Growers wearing wet gloves must open and close the filler of a 50 L spray tank by hand, several times a day. The tank's neck has an 84 mm bore and an outside thread of 104 × 1.5 mm that starts at its rim and runs 8 mm down. A flat rubber gasket, 104 × 90 × 2 mm, lies on the rim and seals when squeezed to 1.6 mm. The neck stands in a dish in the tank's top, 124 mm across at its floor, which lies 10.4 mm below the rim. While spraying, 3.2 L/min leave the tank, and air has to replace them. Sun, rain and liquid feed reach the cap. Plan for 60 a year.

At 60 a year a mould isn't worth its wait, so the cap is turned from acetal rod and threaded inside, and its top is milled. The rod is black, because natural acetal turns brittle in the sun.

It is 120 mm across, which leaves 2 mm all round in the dish and an 8 mm skirt outside the thread. The skirt ends 1 mm above the dish's floor, so the gasket, not the skirt, stops the cap. Above the thread a short relief, 105 mm wide, lets the threading tool run out.

A smooth rim would slip in a wet glove. Two dishes, 4 mm deep, are therefore milled into the 6 mm top, leaving a 14 mm bar across it to turn by. Their floors are still 2 mm thick.

A 2 mm vent goes through the middle of the bar, 4 mm above the dishes' floors. Rain that fills them to the brim stands level with it, and on a slope a little can run in, which does 50 L of spray no harm. At 3.2 L/min the air passes at about 17 m/s and costs roughly 5 mbar, too little to pull in the tank. A full tank can splash a little through it.

The part in CadQuery (millimetres):

```python
"""Filler cap. z is up, and z = 0 is the face that presses on the gasket, 1.6 mm above the neck's rim."""

import cadquery as cq

FILLER_D = 104
CAP_D = 120

CAP_T = 6
CAP_DISH = 98
CAP_GRIP = 14
CAP_DISH_DEEP = 4
CAP_BOTTOM = -11
CAP_EDGE = 1
CAP_VENT = 2

r_out, r_in = CAP_D / 2, FILLER_D / 2

# half section (r, z), its outer corners chamfered
cap = (
    cq.Workplane("XZ")
    .polyline(
        [
            (0, 0),
            (r_in + 0.5, 0),
            (r_in + 0.5, -2.5),
            (r_in + 0.2, -2.5),
            (r_in, -2.7),
            (r_in, CAP_BOTTOM + CAP_EDGE),
            (r_in + CAP_EDGE, CAP_BOTTOM),
            (r_out - CAP_EDGE, CAP_BOTTOM),
            (r_out, CAP_BOTTOM + CAP_EDGE),
            (r_out, CAP_T - CAP_EDGE),
            (r_out - CAP_EDGE, CAP_T),
            (0, CAP_T),
        ]
    )
    .close()
    .revolve(360, (0, 0), (0, 1))
)

# two finger dishes leave a grip between them
dishes = (
    cq.Workplane("XY", origin=(0, 0, CAP_T))
    .circle(CAP_DISH / 2)
    .extrude(-CAP_DISH_DEEP)
    .cut(cq.Workplane("XY", origin=(0, 0, CAP_T)).box(CAP_D, CAP_GRIP, 4 * CAP_DISH_DEEP))
    .edges("|Z")
    .fillet(7)
)

result = cap.cut(dishes).faces(">Z").workplane(origin=(0, 0, CAP_T)).hole(CAP_VENT)
```
